A machine foot at least 100 mm wide stands centrally on this rotating table and loads it with 147 kN, often with oil and chips about. Measured down from the load face, it rests at 18 mm on a thrust bearing of 200 x 250 mm, clears a slide ring of 276 x 304 mm at 18.4 mm and a base plate at 22 mm, and may hang into a 199.4 mm well from 25 to 28 mm; a 40 mm pivot with a 24 mm spigot, 2 mm high, meets it centrally at 27 mm. It holds one stop by three M10 screws from above, 116 mm from the axis and 20 degrees apart, and another by two from below, 72 mm apart and 78.5 mm from the axis opposite, and grease must reach the bearing's inside from the rim; 400 a year.

Bending decides the section, at about 23,600 N mm per mm. A plain 20 mm disc of S355, less a 0.9 mm groove, would reach 388 N/mm² under a 100 mm foot, above its yield of 345. A 199.4 mm boss inside the bearing makes it 27 mm thick, or 24.5 mm over the pivot's seat: 6 x 23,600 / 24.5² = 236 N/mm². The boss also centres the bearing, and its 4 mm bevel clears the well.

The disc is plasma-cut to 320 mm and turned on both sides. A recess 2 mm deep and 306 mm wide lets the rim hang round bearing and slide ring as a skirt against dirt. Thirteen grooves, 0.9 mm deep, give oil somewhere to go.

The upper screws lie over the bearing, so their holes stop at 15 mm and leave 3 mm of steel. They are finished with a flat-ended cutter: the point of an 8.5 mm drill would go 2.55 mm deeper and leave under 0.5 mm. The lower ones pass through the boss, with sunk heads. A 7 mm drilling from the rim meets a 4 mm hole that opens just inside the bearing.

The part in FreeCAD (millimetres):

```python
"""Turntable. z = 0 is the underside of the rim and z points up, so the load face lies at z = 20."""

import math
import FreeCAD as App
import Part
from FreeCAD import Vector

CLEAR = {3: 3.4, 4: 4.5, 5: 5.5, 8: 9, 10: 11, 12: 13.5}  # clearance holes to ISO 273
TABLE_D = 320
TABLE_T = 20
TABLE_EDGE = 1.5
GROOVE_FIRST, GROOVE_PITCH, GROOVES, GROOVE_TOOL, GROOVE_DEEP = 26, 10.5, 13, 3.969, 0.9
TABLE_SEAT = 2
BOSS_D = 199.4
BOSS_H = 7
BOSS_EDGE = 4
SKIRT_BORE = 306  # the table's rim hangs down round the slide ring
CLAMP_HOLE, CLAMP_R, CLAMP_ANGLES = 6.6, 131, (60, 120)  # under the stop block; they hold the table on the mill
GREASE_ANGLE, GREASE_Z, GREASE_R, GREASE_D, GREASE_DRILL, GREASE_OUT_D, NIPPLE_TAP = 80, 11, 93, 7, 70, 4, 8  # from the rim to just inside the thrust bearing
PIVOT_SEAT_D = 24
PIVOT_SEAT = 2.5
BLOCK_SCREW_R = 116
BLOCK_SCREW_ANGLES = (70, 90, 110)
BLOCK_DRILL = 15
BAR_T = 19.05
BAR_Y = -88
BAR_SCREW_X = 36
BAR_SINK_D = 18
BAR_SINK = 12


def polar(radius, angle):
    return radius * math.cos(math.radians(angle)), radius * math.sin(math.radians(angle))


def pair(pitch, at=(0, 0)):
    return [(at[0] + i * pitch / 2, at[1]) for i in (-1, 1)]


BLOCK_SCREWS = [polar(BLOCK_SCREW_R, a) for a in BLOCK_SCREW_ANGLES]
BAR_SCREWS = pair(2 * BAR_SCREW_X, (0, BAR_Y + BAR_T / 2))
CLAMP_HOLES = [polar(CLAMP_R, a) for a in CLAMP_ANGLES]
GROOVE_RADII = [GROOVE_FIRST + k * GROOVE_PITCH for k in range(GROOVES)]
NIPPLE = Vector(*polar(TABLE_D / 2, GREASE_ANGLE), GREASE_Z)
INWARD = Vector(*polar(-1, GREASE_ANGLE), 0)

table = Part.makeCylinder(TABLE_D / 2, TABLE_T)
table = table.makeChamfer(TABLE_EDGE, [e for e in table.Edges if e.CenterOfMass.z > TABLE_T - 0.1])

# each groove's seam lies where a through hole may cross it, so that it leaves no extra edge
bar_angle = math.degrees(math.atan2(BAR_SCREWS[1][1], BAR_SCREWS[1][0]))
for r in GROOVE_RADII:
    groove = Part.makeTorus(r, GROOVE_TOOL / 2, Vector(0, 0, TABLE_T - GROOVE_DEEP + GROOVE_TOOL / 2))
    groove.rotate(Vector(0, 0, 0), Vector(0, 0, 1), bar_angle if r < BOSS_D / 2 else CLAMP_ANGLES[0])
    table = table.cut(groove)

# over thrust bearing and slide ring
table = table.cut(Part.makeCylinder(SKIRT_BORE / 2, TABLE_SEAT))

# the boss also centres the upper washer and the cage
boss = Part.makeCylinder(BOSS_D / 2, BOSS_H + TABLE_SEAT, Vector(0, 0, -BOSS_H))
boss = boss.makeChamfer(BOSS_EDGE, [e for e in boss.Edges if e.CenterOfMass.z < -BOSS_H + 0.1])
table = table.fuse(boss).removeSplitter()

holes = [Part.makeCylinder(PIVOT_SEAT_D / 2, PIVOT_SEAT, Vector(0, 0, -BOSS_H))]
for x, y in BLOCK_SCREWS:
    holes.append(Part.makeCylinder(5, BLOCK_DRILL, Vector(x, y, TABLE_T - BLOCK_DRILL)))
for x, y in CLAMP_HOLES:
    holes.append(Part.makeCylinder(CLAMP_HOLE / 2, TABLE_T + 2, Vector(x, y, -1)))
holes.append(Part.makeCylinder(GREASE_D / 2, GREASE_DRILL, NIPPLE, INWARD))
holes.append(Part.makeCylinder(4, NIPPLE_TAP, NIPPLE, INWARD))
holes.append(Part.makeCylinder(GREASE_OUT_D / 2, GREASE_Z + BOSS_H, Vector(*polar(GREASE_R, GREASE_ANGLE), -BOSS_H)))
for x, y in BAR_SCREWS:
    holes.append(Part.makeCylinder(CLEAR[10] / 2, BOSS_H + TABLE_T + 2, Vector(x, y, -BOSS_H - 1)))
    holes.append(Part.makeCylinder(BAR_SINK_D / 2, BAR_SINK, Vector(x, y, -BOSS_H)))
for hole in holes:
    table = table.cut(hole)

result = table
Part.show(result)
```
